Background: behind the roller brush of a robot vacuum, a soft edge has to wipe the floor so that dust stays in front of the suction.

- It hangs in the brush guard, a plastic frame with a slot 1.4 mm wide and 136.4 long.
- The frame is 2 mm thick; its underside is 4 mm above the floor.
- Above the frame, 2 mm are free on each side of the slot's middle.
- It must reach the floor, bend both ways as the robot drives forward and back, and carry a little of the brush housing's weight.
- It must not be pulled out downward or pushed out upward, and it is fitted by hand without glue.
- Wet floors, grit, cleaning agents.
- 100,000 a year.

The same section does the job along the whole length, so I extrude it and cut it to 136 mm. TPE needs no curing and bends for years without a crease.

From the floor up, the blade is 1.0 mm thick at its edge and 1.4 where it nears the frame, so the bend spreads over its height. Then it widens to a barb of 2.6. Above that comes a neck of 1.5 by 2 mm, which the 1.4 slot pinches so that it doesn't rattle. A flange 3.4 wide and 1 thick lies on top of the frame.

The flange stops a downward pull, and the barb stops a push from the floor. To fit the lip, one feeds the blade through from above and draws the barb through the slot; its sloped underside leads it in. The lip is 0.4 shorter than the slot, so its ends don't buckle.

The model, in build123d:

```python
"""Guard lip."""

from build123d import *

class Across(BasePartObject):
    """An outline of (y, z), extruded from x0 to x1."""

    def __init__(self, x0, x1, *outline, mode=Mode.ADD):
        super().__init__(Solid.extrude(Face(Wire.make_polygon([(x0, y, z) for y, z in outline])), (x1 - x0, 0, 0)), mode=mode)


LIP_OUTLINE = [(-0.5, 0), (0.5, 0), (0.7, 3.2), (1.3, 4), (0.75, 4), (0.75, 6), (1.7, 6), (1.7, 7), (-1.7, 7), (-1.7, 6), (-0.75, 6), (-0.75, 4), (-1.3, 4), (-0.7, 3.2)]
LIP_HALF = 68

with BuildPart() as lip:
    Across(-LIP_HALF, LIP_HALF, *LIP_OUTLINE)

result = lip.part
```
